We need the piece that closes a pass-box cabinet above its hinged service panel, at both ends of the box: 600 a year.

Measure down from the roof's top and back from the cabinet's face. Two posts, folded like the roof from 1.2 sheet, stand 498 apart; their front corners are rounded to 2.4. The roof sheet's front edge lies 1.2 behind the face. A flat frame stands 35 behind the face. The panel's upper edge is 52 down and needs about 2 of air above it.

A 4 mm pivot pin for the panel points down from your piece, 10.5 from the left post and 6 behind the face. The opened panel pulls it sideways with about 20 N. At the rear end blower suction lies behind the frame, so every joint round the piece must be airtight. The outside is wiped daily with alcohol and has to look like the rest of the brushed stainless cabinet.

Three things have to be closed at once: the front above the panel, the 35 mm step back to the frame, and the corner between them. One angle does it, with a face 50 high and a leg 35 deep. The leg's underside comes 50 below the roof's top, which leaves the panel its 2 mm.

It is stainless 304, 1.2 thick, so that it welds to posts and roof without a change of gauge and bears the alcohol. Laser cutting and a single fold suit 600 a year without tooling.

The length is 497.7, with 0.15 free at each end. Laser cutting alone strays by 0.1, so with only 0.05 in all between the posts the piece might not go in. Along the leg the weld bridges that easily. Along the face the posts' rounded corners leave a groove, about 0.5 wide at the back of the sheet and 2.5 at the front, which is filled with rod, ground flush and brushed. The pivot pin lands on the leg 6 from the fold. So close to the corner, 20 N hardly bends the sheet. There are no holes, so nothing needs sealing but the edges.

The model, in CadQuery:

```python
"""Top rail. The origin is the fold's outer corner, midway between the posts: y up, z out of the cabinet. The roof's top is at y = 50, the cabinet's face at z = 0."""

import cadquery as cq

WIDTH = 690
SKIN = 1.2
POST_W = 96
TOP_RAIL_H = 50
BAY_W = WIDTH - 2 * POST_W
RAIL_SPAN = BAY_W - 2 * 0.15  # it goes in between the posts, with 0.15 free at each end
REBATE = 35  # from the face back to the frame

result = (
    cq.Workplane("YZ")
    .polyline(
        [
            (TOP_RAIL_H, 0),
            (0, 0),
            (0, -REBATE),
            (SKIN, -REBATE),
            (SKIN, -SKIN),
            (TOP_RAIL_H, -SKIN),
        ]
    )
    .close()
    .extrude(RAIL_SPAN / 2, both=True)
    # the bend: inside radius SKIN, outside radius 2 * SKIN
    .edges(cq.selectors.NearestToPointSelector((0, 0, 0)))
    .fillet(2 * SKIN)
    .edges(cq.selectors.NearestToPointSelector((0, SKIN, -SKIN)))
    .fillet(SKIN)
)
```
